Above a quadcopter's control board a radio receiver, 18 x 11 x 4 mm and 0.8 g, needs a shelf that can be taken off without soldering. Four M2 screws on a 25.5 mm square, centred on the board, rise 4.7 mm above the flat ends of the sleeves that the shelf rests on, and take lock nuts 2.2 mm high; the sleeves end 4 mm above the board's top face. Two 2.2 mm battery leads come down to the board 15.6 mm behind its centre, at 3.6 and 8.1 mm to the left, and must be soldered with the shelf in place. We fit 3,000 a year.

The load is next to nothing; what matters is access and insulation over a live board. The tray is routed from phenolic laminate, which doesn't conduct.

It is 1.5 mm thick. With the 2.2 mm nut that leaves 1 mm of the screw standing out, so the nut's locking collar is fully engaged.

The plan is a U. Across the two front screws lies a bed 11.4 mm deep, just enough for the 11 mm receiver. From it two rails run back to the rear screws. Between them the tray is open to the rear, 16.8 mm wide, so the iron and the battery leads reach the board. The screw holes are 2.2 mm in eyes of 2.6 mm radius, and the rails are waisted on the outside with a 28 mm radius to save weight.

The part in CadQuery (millimetres):

```python
"""Receiver tray. Two waisted rails and a bed across the front screws, open in the middle for the battery leads."""

import math
import cadquery as cq

PLATE_T = 1.5
M2_CLEAR = 2.2
STACK = 25.5
TRAY_T, TRAY_EYE_R, TRAY_WAIST_R = PLATE_T, 2.6, 28
TRAY_BAY, TRAY_MOUTH, TRAY_FRONT = (5.4, 3.8, -3), (11.4, -8.8, 3), (9, 16.2, 2)  # corner circles


def band(circles):
    """The outline of a taut band that runs anticlockwise round circles (x, y, r); r < 0 is a hollow."""
    normals = []
    for (x0, y0, r0), (x1, y1, r1) in zip(circles, circles[1:] + circles[:1]):
        ratio = (r0 - r1) / math.hypot(x1 - x0, y1 - y0)
        normals.append(math.atan2(y1 - y0, x1 - x0) - math.acos(round(ratio) if abs(ratio) > 1 - 1e-9 else ratio))
    on = lambda c, a: (c[0] + c[2] * math.cos(a), c[1] + c[2] * math.sin(a))
    outline = cq.Workplane("XY").moveTo(*on(circles[0], normals[-1]))
    for k, circle in enumerate(circles):
        arrive, leave = normals[k - 1], normals[k]
        sweep = (leave - arrive) % math.copysign(math.tau, circle[2])
        start, end = on(circle, leave), on(circles[(k + 1) % len(circles)], leave)
        outline = outline.threePointArc(on(circle, arrive + sweep / 2), start)
        if math.dist(start, end) > 1e-4:
            outline = outline.lineTo(*end)
    return outline.close()


def scoop(a, b, radius):
    """The hollow of that radius which touches the circles a and b from outside the band."""
    d, ra, rb = math.dist(a[:2], b[:2]), a[2] + radius, b[2] + radius
    angle = math.atan2(b[1] - a[1], b[0] - a[0]) - math.acos((d * d + ra * ra - rb * rb) / (2 * d * ra))
    return a[0] + ra * math.cos(angle), a[1] + ra * math.sin(angle), -radius


def mirrored(half):
    """The right half of a row of circles, followed by its left half."""
    return half + [(-x, y, r) for x, y, r in reversed(half)]


eye = STACK / 2
rear_eye, front_eye = (eye, -eye, TRAY_EYE_R), (eye, eye, TRAY_EYE_R)
waist = scoop(rear_eye, front_eye, TRAY_WAIST_R)

result = (
    band(mirrored([TRAY_BAY, TRAY_MOUTH, rear_eye, waist, front_eye, TRAY_FRONT]))
    .extrude(TRAY_T)
    .faces(">Z")
    .workplane(origin=(0, 0, TRAY_T))
    .rarray(STACK, STACK, 2, 2)
    .hole(M2_CLEAR)
)
```
